Hold down a small diaphragm air pump by its motor. The motor is a 36 mm cylinder lying level; pump and motor weigh 260 g, shake while running and get warm. Its lower half rests in a cradle 22 mm long. The cradle's flat tops are level with the motor's axis and carry an M3 insert 27 mm to either side of it. The screws are M3x10 with a nylon patch, so that they don't shake loose, with 5 mm to go into the insert.

Foam tape, 20 mm wide and 3 thick, goes between your part and the motor, and should end up squeezed to 2 mm. Two 1.3 mm leads come over the motor from its rear tags. A tug on them must stop at this part and not reach the tags. Five a year.

The part is a half ring with two feet. Its inner radius is 20 mm, 2 mm more than the motor's, so the foam is squeezed from 3 to 2 mm once the feet are tight. The squeeze is set by the shape and not by how hard someone turns the screws, and the foam keeps the motor pressed into its cradle. It doesn't keep the shaking out of the cradle, where the motor lies bare.

The band is 3 mm thick and 22 mm long, like the cradle. The feet are 5 mm thick, which leaves 5 mm of an M3x10 for the insert.

On top stands a small lug with two 2 mm holes, 5 mm apart. Each lead passes through one and is knotted behind it, so a pull ends at the knot.

PETG keeps its stiffness beside a warm motor better than PLA. The clamp is printed solid and lying on its side, so the layers run round the motor and the band is not pulled apart between them.

The model, in CadQuery:

```python
"""Pump clamp. Over the motor: z runs along the motor's axis from the middle of the clamp's length, and -y is up."""

import cadquery as cq

SCREW_HOLE = 3.6
SCREW_GRIP = 5
BOSS_D = 9.5
PAD_ROOM = 2
PUMP_MOTOR_D = 36
PUMP_CLAMP_W = 22
PUMP_CLAMP_WALL = 3
PUMP_SCREW_X = 27
LEAD_HOLE_D, LEAD_HOLE_X, LEAD_HOLE_Y = 2, 2.5, -25  # the pump's leads are knotted behind these holes in its clamp

ears = cq.Workplane("XY").box(2 * PUMP_SCREW_X + BOSS_D, 2 * SCREW_GRIP, PUMP_CLAMP_W)
lead_pad = (
    cq.Workplane("XY", origin=(0, LEAD_HOLE_Y + 1, 0))
    .box(4 * LEAD_HOLE_X + 1, 8, PUMP_CLAMP_W)
    .edges("|Z")
    .fillet(2)
)
lead_holes = (
    cq.Workplane("XY")
    .pushPoints([(-LEAD_HOLE_X, LEAD_HOLE_Y), (LEAD_HOLE_X, LEAD_HOLE_Y)])
    .circle(LEAD_HOLE_D / 2)
    .extrude(PUMP_CLAMP_W, both=True)
)
bore = cq.Workplane("XY").circle(PUMP_MOTOR_D / 2 + PAD_ROOM).extrude(PUMP_CLAMP_W, both=True)
motor_side = cq.Workplane("XY").box(
    4 * PUMP_SCREW_X, 2 * PUMP_MOTOR_D, 2 * PUMP_CLAMP_W, centered=(True, False, True)
)
screw_holes = (
    cq.Workplane("XZ")
    .pushPoints([(-PUMP_SCREW_X, 0), (PUMP_SCREW_X, 0)])
    .circle(SCREW_HOLE / 2)
    .extrude(2 * SCREW_GRIP, both=True)
)

result = (
    cq.Workplane("XY")
    .circle(PUMP_MOTOR_D / 2 + PAD_ROOM + PUMP_CLAMP_WALL)
    .extrude(PUMP_CLAMP_W / 2, both=True)
    .union(ears)
    .union(lead_pad)
    .cut(lead_holes)
    .cut(bore)
    .cut(motor_side)
    .cut(screw_holes)
)
```
